- Job: weather roof over the pilot of a one-seat electric multicopter; it also carries the antennas.
- Datum: x from the centre line, y rearward from the aircraft's middle, z from the ground.
- It sits over two parallel 35 mm tubes with axes at x ±112. Over the seat both follow an arc of radius 760 about y 156, z 355.
- Bosses tapped M5 stand on each tube at y -206, 130 and 385. Their length can suit the roof.
- A satellite antenna with an M6 stud stands at x 0, y 280, leaning 9° back. Two stub antennas on 16 mm adhesive feet hang inside the sides near y 295.
- Wind at 45 km/h, about 100 Pa; sun and rain.
- The maker has no press tools or laminators for body-sized parts.
- 100 a year.

With no press tools or laminators, I thermoform ABS over a one-sided mould, trim it and paint it against the sun. The wall is 2.5 mm. On roughly 0.26 m², 100 Pa is only 26 N, so six M5 screws in 6 mm holes are ample.

The top follows the tubes' arc 27 mm above their axes, which keeps the sheet clear of the tubes so that it rests on the bosses alone. A crown of 6 mm across stiffens it. It also turns part of the water to the sides; the rest follows the arc to the front and rear edges.

Beyond x 134 the skirts fall 1.35 mm for each millimetre outward. They give the edge depth and a place for the stub antennas, yet still slope enough to draw off the mould. The outline reaches x 195, with corners rounded to 25.

The satellite antenna gets a 6.5 mm hole square to the surface. There is no vent. An open one near the front, 44 mm long and up to 148 mm wide, would fail against rain: the roof there falls forward about 0.34 mm for each millimetre, so water would fall and run through it onto the pilot's thighs. The cabin is open at the sides and does not need it.

The part in build123d (millimetres):

```python
"""Roof."""

import math
from bisect import bisect
from functools import cache
from itertools import accumulate
from build123d import *

ARM_Y = 825
FRONT_Z, REAR_Z = 458, 662  # arm axes above the ground
FOLD_X = 460  # joint faces of the arm hinges
ARM_D = 60
STUB_WALL = 6
SOCKET_END = 30
MAIN, POST, BRACE, TUBE_WALL = 35, 30, 25, 2
HOOP_X, FLOOR_X, FLOOR_Z, SKID_X = 112, 205, 165, 325
NOSE_Y, TAIL_Y, END_TUBE = -990, 890, 266  # the two short tubes on which hoops and waist rails end
WAIST_RISE = 52  # waist rails above the arm axes
WAIST_SLOPE = (REAR_Z - FRONT_Z) / (2 * ARM_Y)
waist_z = lambda y: (FRONT_Z + REAR_Z) / 2 + WAIST_RISE + WAIST_SLOPE * y
RAILS = {  # diameter, corners of the left one, bend radii
    "Hoop": (MAIN, [(HOOP_X, NOSE_Y, waist_z(NOSE_Y)), (HOOP_X, -590, 822), (HOOP_X, 264, 1270), (HOOP_X, TAIL_Y, waist_z(TAIL_Y))], [1200, 760]),
    "Waist rail": (MAIN, [(x, y, waist_z(y)) for x, y in ((104, NOSE_Y), (290, 60), (110, TAIL_Y))], [1500]),
    "Floor rail": (MAIN, [(112, -906, 239), (FLOOR_X, -500, FLOOR_Z), (FLOOR_X, 345, FLOOR_Z), (125, 865, 588)], [150, 150]),
    "Skid": (POST, [(SKID_X, 430, POST / 2), (SKID_X, -722, POST / 2), (SKID_X, -822, 170)], [120]),
}
BARS = {  # tubes that run across: diameter, wall, y, z, length
    "Front arm tube": (ARM_D, STUB_WALL, -ARM_Y, FRONT_Z, 2 * (FOLD_X - SOCKET_END)),
    "Rear arm tube": (ARM_D, STUB_WALL, ARM_Y, REAR_Z, 2 * (FOLD_X - SOCKET_END)),
    "Nose tube": (MAIN, TUBE_WALL, NOSE_Y, waist_z(NOSE_Y), END_TUBE),
    "Tail tube": (MAIN, TUBE_WALL, TAIL_Y, waist_z(TAIL_Y), END_TUBE),
}
FRONT_PILLAR_Y = -640
REAR_PILLAR_Y = 340
SIDE_MEMBERS = {  # diameter, and what each end is notched to, at which y of a rail or x of a bar
    "Front post": (POST, ("Floor rail", -ARM_Y), ("Front arm tube", 131)),
    "Rear post": (POST, ("Floor rail", ARM_Y), ("Rear arm tube", 131)),
    "Front riser": (POST, ("Front arm tube", 133), ("Waist rail", -ARM_Y)),
    "Rear riser": (POST, ("Rear arm tube", 124), ("Waist rail", ARM_Y)),
    "Nose diagonal": (BRACE, ("Floor rail", -765), ("Waist rail", -650)),
    "Knee diagonal": (BRACE, ("Floor rail", -200), ("Waist rail", -580)),
    "Hip diagonal": (BRACE, ("Floor rail", -120), ("Waist rail", 195)),
    "Back post": (POST, ("Floor rail", 105), ("Waist rail", 285)),
    "Tail diagonal": (BRACE, ("Floor rail", 500), ("Waist rail", 365)),
    "Front pillar": (POST, ("Waist rail", FRONT_PILLAR_Y), ("Hoop", FRONT_PILLAR_Y)),
    "Rear pillar": (POST, ("Waist rail", REAR_PILLAR_Y), ("Hoop", REAR_PILLAR_Y)),
}
NOTCH_PLAY = 0.5
SKIN = 2.5  # wall of panels and windscreen
CREASE_RISE, CREASE_R = 10, 14  # the flank's crease above the waist rail, and its rounding
FLANK_WIDTH = [(-1300, 140), (-1020, 149), (-825, 166), (-650, 194), (-450, 229), (-200, 273), (-60, 289), (80, 291), (220, 280), (350, 258), (500, 225), (700, 182), (950, 132)]  # y, x at the crease
FLANK_TUCK = [(-1300, 0.08), (-850, 0.04), (-650, -0.005), (-480, -0.025), (-350, 0.025), (-150, 0.095), (80, 0.12), (350, 0.05), (600, 0.04), (950, 0.01)]  # y, slope below it
FLANK_LEAN = [(-1300, 0.15), (-850, 0.17), (-620, 0.2), (-450, 0.33), (-200, 0.6), (100, 0.6), (400, 0.27), (700, 0.12), (950, 0.02)]  # y, slope above it
UNDERLAP = SKIN + 0.5  # black panels and windscreen lie this far inside the red skin
SEAM_Y = -872
BLISTER = (830, 735, 130, 70, 24)  # over the rear arm's root: y, z, their spreads, height
NOSE_TIP = [(150, -1072), (270, -1120), (420, -1186), (520, -1222), (700, -1280)]  # z, y of the prow
NOSE_ROUND, NOSE_FULL, NOSE_EDGE = 190, 2.3, 6  # length and fullness of its rounding in plan; radius of its edges
DECK, HORN, BELLY = (-935, 552, 0.527), (-911, 601, 0.8), (-833, 199, -0.225)  # y, z, slope of the nose's top, of the ridges over the hoops, and of its underside
HORN_FOOT, HORN_TOP = 58, 106  # x where a ridge leaves the deck and where it is at full height
SCREEN_TOP, SCREEN_FOOT, SCREEN_HEM, SCREEN_R = -622, -945, 533, 22  # y of its two ends, z of its lower edge, shoulder
ROOF_RISE, ROOF_CROWN, ROOF_EDGE, ROOF_SKIRT = 27, 6, 134, 1.35  # above the hoops' axes; half width of the top; slope of the skirts
ROOF_OUTLINE = [(0, -246), (137, -231), (161, -193), (183, -138), (189, -15), (187, 137), (184, 260), (196, 352), (140, 462), (0, 470)]  # x, y, left half; the two points at x 0 are dropped, so the ends run straight across
MAST_LEAN = 9  # degrees round the arc, from the crest back to the satellite antenna
FIXINGS = {  # the screws of each panel's left side: tube, and y on a rail or z on a post
    "Liner": [("Floor rail", -400), ("Floor rail", -50), ("Hip diagonal", 520), ("Back post", 560), ("Back post", 300)],
    "Side panel": [("Waist rail", -140), ("Front post", 370), ("Front post", 280)],
    "Rear cover": [("Waist rail", 500), ("Waist rail", 740), ("Rear post", 606)],
    "Windscreen": [("Hoop", -848), ("Front pillar", 662), ("Front pillar", 606)],  # the last holds the side panel too
    "Nose": [("Hoop", -944), ("Floor rail", -888)],
    "Roof": [("Hoop", -206), ("Hoop", 130), ("Hoop", 385)],
}
HEM_SCREW = (-846, 542)  # y, z: over the front arm a screw and nut join side panel and windscreen


def rod(d, start, way, length):
    return Solid.make_cylinder(d / 2, length, Plane(start, z_dir=way))


def largest(shape):
    return max(shape.solids(), key=lambda solid: solid.volume)


def handed(v, side):
    return Vector(side * v.X, v.Y, v.Z)


def frame(origin, z_dir, x_dir=(1, 0, 0)):
    """A place with its z along z_dir, and its x as near to x_dir as can be."""
    z, x = Vector(z_dir).normalized(), Vector(x_dir)
    x = Vector(0, 1, 0) if abs(x.dot(z)) > 0.9 else x
    return Location(Plane(origin, x - z * x.dot(z), z))


def at(place, *point):
    return (place * Pos(*point)).position


def way(place, direction=(0, 0, 1)):
    return (place * Pos(direction)).position - place.position


def polar(radius, angle):
    return radius * math.cos(math.radians(angle)), radius * math.sin(math.radians(angle))


def outline(points, radius=0):
    """A face through these corners, all rounded."""
    with BuildSketch(mode=Mode.PRIVATE) as face:
        area = sum(a[0] * b[1] - b[0] * a[1] for a, b in zip(points, [*points[1:], points[0]]))
        Polygon(*(points if area > 0 else points[::-1]), align=None)
        if radius:
            fillet(face.vertices(), radius)
    return face.sketch.face()


def both_halves(points):
    return [p for p in points if p[0]] + [(-x, y) for x, y in points[::-1] if x]


def prism(face, plane, start, end):
    return Solid.extrude(plane.offset(start) * face, plane.z_dir * (end - start))


def steps(a, b, count):
    return [a + (b - a) * k / count for k in range(count + 1)]


def through(rows, place):
    """The smooth curve through rows of (place, value)."""
    k = min(max(bisect([row[0] for row in rows], place) - 1, 0), len(rows) - 2)
    slope = lambda i: (lambda a, b: (b[1] - a[1]) / (b[0] - a[0]))(rows[max(i - 1, 0)], rows[min(i + 1, len(rows) - 1)])
    h = rows[k + 1][0] - rows[k][0]
    t = (place - rows[k][0]) / h
    return (1 - t) ** 2 * ((1 + 2 * t) * rows[k][1] + t * h * slope(k)) + t * t * ((3 - 2 * t) * rows[k + 1][1] + (t - 1) * h * slope(k + 1))


def ramp(t, r):
    """Nothing below zero and t above it, with the corner rounded."""
    return (t + math.hypot(t, r)) / 2


def ease(t):
    t = min(max(t, 0), 1)
    return t * t * (3 - 2 * t)


def lofted(surface, us, vs, depth, inward):
    """The solid behind surface(u, v), lofted through the rows us and vs at depth under it."""
    normal = lambda u, v: (surface(u + 1e-3, v) - surface(u - 1e-3, v)).cross(surface(u, v + 1e-3) - surface(u, v - 1e-3)).normalized()
    sink = depth * math.copysign(1, normal(us[len(us) // 2], vs[len(vs) // 2]).dot(Vector(inward)))
    middle = [surface(us[len(us) // 2], v) for v in vs]
    run = [0, *accumulate((b - a).length for a, b in zip(middle, middle[1:]))]
    rows = [Wire([Edge.make_spline([surface(u, v) + normal(u, v) * sink for v in vs], parameters=run)]) for u in us]
    return Solid.extrude(Shell.make_loft(rows).face(), Vector(inward) * (1 + depth / 100))


def flank(y, z):
    """Half the width of the red skin."""
    over = z - waist_z(y) - CREASE_RISE
    return through(FLANK_WIDTH, y) - through(FLANK_TUCK, y) * ramp(-over, CREASE_R) - through(FLANK_LEAN, y) * ramp(over, CREASE_R)


def flank_body(front, rear, overs, depth, swell=lambda y, z: 0):
    surface = lambda y, over: (lambda z: Vector(flank(y, z) + swell(y, z), y, z))(waist_z(y) + CREASE_RISE + over)
    return lofted(surface, steps(front, rear, 18), overs, depth, (-260, 0, 0))


CREASE_ROWS = [-90, -55, -32, -18, -9, 0, 9, 18, 32, 55, 90]


@cache
def side_body(depth):
    return flank_body(-930, 0, [-460, -380, -300, -220, -150, *CREASE_ROWS, 130, 170], depth)


@cache
def liner_body(depth):
    return flank_body(-680, 380, [-560, -470, -380, -300, -220, -150, *CREASE_ROWS], UNDERLAP + depth)


@cache
def cover_body(depth):
    y0, z0, along, up, high = BLISTER
    return flank_body(280, 980, [-220, -170, -130, *CREASE_ROWS, 125, 160, 200, 250, 300], depth, lambda y, z: high * math.exp(-(((y - y0) / along) ** 2) - ((z - z0) / up) ** 2))


def slope_z(line, y):
    return line[1] + line[2] * (y - line[0])


def ridge(x):
    return ease((abs(x) - HORN_FOOT) / (HORN_TOP - HORN_FOOT))


@cache
def prow_body(depth):
    """The nose's wall, from one flank round to the other."""
    def surface(z, t):
        start = through(NOSE_TIP, z) + NOSE_ROUND
        if abs(t) >= 1:
            y = start + (abs(t) - 1) * (SEAM_Y + 90 - start)
            return Vector(math.copysign(flank(y, z), t), y, z)
        a = t * math.pi / 2
        r = (abs(math.sin(a)) ** NOSE_FULL + math.cos(a) ** NOSE_FULL) ** (-1 / NOSE_FULL)
        y = start - NOSE_ROUND * r * math.cos(a)
        return Vector(flank(y, z) * r * math.sin(a), y, z)
    return lofted(surface, steps(160, 720, 20), [-2, -1.75, -1.5, -1.3, -1.14, *steps(-1, 1, 24), 1.14, 1.3, 1.5, 1.75, 2], depth, (0, 600, 0))


@cache
def nose_body(depth):
    top = lambda y, x: Vector(x, y, slope_z(DECK, y) + ridge(x) * ramp(slope_z(HORN, y) - slope_z(DECK, y), 4))
    half = [15, 35, *steps(HORN_FOOT - 6, HORN_TOP + 6, 10), 124, 145, 170, 200]
    deck = lofted(top, steps(-1250, -780, 24), [-x for x in half[::-1]] + half, depth, (0, 0, -700))
    belly = Plane((0, *BELLY[:2]), (1, 0, 0), (0, -BELLY[2], 1)).offset(depth)
    body = largest((prow_body(depth) & deck).split(belly, Keep.TOP).split(Plane.XZ.offset(-SEAM_Y - 30 - depth), Keep.TOP))
    return body.fillet(NOSE_EDGE - depth, [edge for edge in body.edges() if edge.center().Y < SEAM_Y])


@cache
def screen_body(depth):
    """The windscreen: a dished top between the hoops, shoulders, and cheeks that lie inside the red skin."""
    def surface(y, t):
        high = slope_z(HORN, y) - 4.5
        dish = (y - SCREEN_TOP) / (DECK[0] - SCREEN_TOP)
        top = lambda x: high + (1 - ease((abs(x) - HORN_FOOT + 6 + 40 * (1 - dish)) / (HORN_TOP - HORN_FOOT + 12 + 40 * (1 - dish)))) * (5 - 40 * ramp(dish, 0.2))
        cheek = lambda z: flank(y, z) - UNDERLAP - 0.1
        side, t = math.copysign(1, t), abs(t)
        a, b, c = Vector(cheek(high) - SCREEN_R, y, top(cheek(high) - SCREEN_R)), Vector(cheek(high), y, high), Vector(cheek(high - SCREEN_R), y, high - SCREEN_R)
        if t <= 1:
            return Vector(side * a.X * t, y, top(a.X * t))
        if t <= 2:
            return handed(a * (2 - t) ** 2 + b * (2 * (t - 1) * (2 - t)) + c * (t - 1) ** 2, side)
        z = c.Z + (t - 2) * (SCREEN_HEM - 60 - c.Z)
        return Vector(side * (cheek(z) if z > SCREEN_HEM else cheek(SCREEN_HEM) + 0.15 * (SCREEN_HEM - z)), y, z)
    half = [*steps(0.1, 0.9, 8), 0.96, *steps(1.05, 1.95, 6), 2.04, 2.12, 2.25, 2.45, 2.65, 2.82, 3]
    return lofted(surface, steps(SCREEN_FOOT - 25, SCREEN_TOP + 45, 12), [-t for t in half[::-1]] + [0] + half, depth, (0, 0, -500))


def roof_arc():
    return course("Hoop").edges().filter_by(GeomType.CIRCLE).sort_by(Axis.Y)[-1]


@cache
def roof_body(depth):
    arc = roof_arc()

    def surface(y, x):
        r = arc.radius + ROOF_RISE + ROOF_CROWN * (1 - (x / 125) ** 2) - ROOF_SKIRT * ramp(abs(x) - ROOF_EDGE, 10)
        return Vector(x, y, arc.arc_center.Z + math.sqrt(r * r - (y - arc.arc_center.Y) ** 2))
    half = [25, 65, 95, 112, *steps(ROOF_EDGE - 12, ROOF_EDGE + 12, 6), 156, 172, 195, 225]
    return lofted(surface, steps(-290, 515, 14), [-x for x in half[::-1]] + half, depth, (0, 0, -400))


PANELS = {"Liner": (liner_body, SKIN), "Side panel": (side_body, SKIN), "Rear cover": (cover_body, SKIN), "Windscreen": (screen_body, SKIN), "Nose": (nose_body, SKIN), "Roof": (roof_body, SKIN)}


@cache
def fixings(panel):
    """Each screw of a panel's left side: its tube, the point on the tube's axis, the way out, and how far it is to the panel."""
    body, wall = PANELS[panel]
    found = []
    for host, station in FIXINGS[panel]:
        centre = node(host, station)[0]
        _, inner, _ = body(wall).shell().distance_to_with_closest_points(centre)
        found.append((host, centre, (inner - centre).normalized(), (inner - centre).length))
    return found


@cache
def hem_screw():
    """The point on the left side panel, the way out, and how thick the two sheets are there."""
    near = Vector(flank(*HEM_SCREW) + 2, *HEM_SCREW)
    _, point, _ = side_body(0).shell().distance_to_with_closest_points(near)
    return point, (near - point).normalized(), screen_body(SKIN).shell().distance_to(point)


def screw_holes(panel):
    """Point outside, and way in, of each clearance hole."""
    mine = [(centre + way * reach, way) for _, centre, way, reach in fixings(panel) + (fixings("Windscreen")[-1:] if panel == "Side panel" else [])]
    if panel in ("Side panel", "Windscreen"):
        point, way, grip = hem_screw()
        mine.append((point - way * grip, way))
    sides = (1, -1) if panel in ("Windscreen", "Nose", "Roof") else (1,)
    return [(handed(point + way * 8, side), handed(-way, side)) for side in sides for point, way in mine]


def roof_face():
    return outline(both_halves(ROOF_OUTLINE), 25)


@cache
def mast_place():
    """Where the satellite antenna stands."""
    centre = Vector(0, *tuple(roof_arc().arc_center)[1:])
    up = Vector(0, *polar(1, 90 - MAST_LEAN))
    return frame(max((point for point, _ in roof_body(0).find_intersection_points(Axis(centre, up))), key=lambda point: point.Z), up)


@cache
def course(rail):
    """A rail's centre line: straights and arcs."""
    corners, edges = [Vector(p) for p in RAILS[rail][1]], []
    start = corners[0]
    for a, b, c, radius in zip(corners, corners[1:], corners[2:], RAILS[rail][2]):
        u, v = (b - a).normalized(), (c - b).normalized()
        reach = radius * math.tan(math.radians(u.get_angle(v)) / 2)
        edges += [Edge.make_line(start, b - u * reach), Edge.make_tangent_arc(b - u * reach, u, b + v * reach)]
        start = b + v * reach
    return Wire([*edges, Edge.make_line(start, corners[-1])])


@cache
def node(host, station):
    """Point, direction, diameter and hole saw of a tube: at y on a rail, at x on a bar, at z on a side member."""
    if host in BARS:
        d, _, y, z, _ = BARS[host]
        return Vector(station, y, z), Vector(1, 0, 0), d, d
    if host in SIDE_MEMBERS:
        d, a, b = SIDE_MEMBERS[host][0], *(node(*end)[0] for end in SIDE_MEMBERS[host][1:])
        return a + (b - a) * ((station - a.Z) / (b.Z - a.Z)), (b - a).normalized(), d, d
    edge = next(e for e in course(host).edges() if ((e @ 0).Y - station) * ((e @ 1).Y - station) <= 1e-6)
    low, high = (0, 1) if (edge @ 0).Y < (edge @ 1).Y else (1, 0)
    for _ in range(30):
        low, high = (low, (low + high) / 2) if (edge @ ((low + high) / 2)).Y > station else ((low + high) / 2, high)
    d = RAILS[host][0]
    return edge @ low, edge % low, d, d + NOTCH_PLAY * (edge.geom_type != GeomType.LINE)


panel = "Roof"
keep = prism(roof_face(), Plane.XY, 900, 1200)
windows = [rod(6.5, at(mast_place(), 0, 0, 8), -way(mast_place()), 16)]

body, wall = PANELS[panel]
with BuildPart() as shell:
    add(body(0) & keep if keep else body(0))
    add(body(wall), mode=Mode.SUBTRACT)
    for window in windows:
        add(window, mode=Mode.SUBTRACT)
    add([rod(6, start, inward, 12) for start, inward in screw_holes(panel)], mode=Mode.SUBTRACT)

result = largest(shell.part)
```
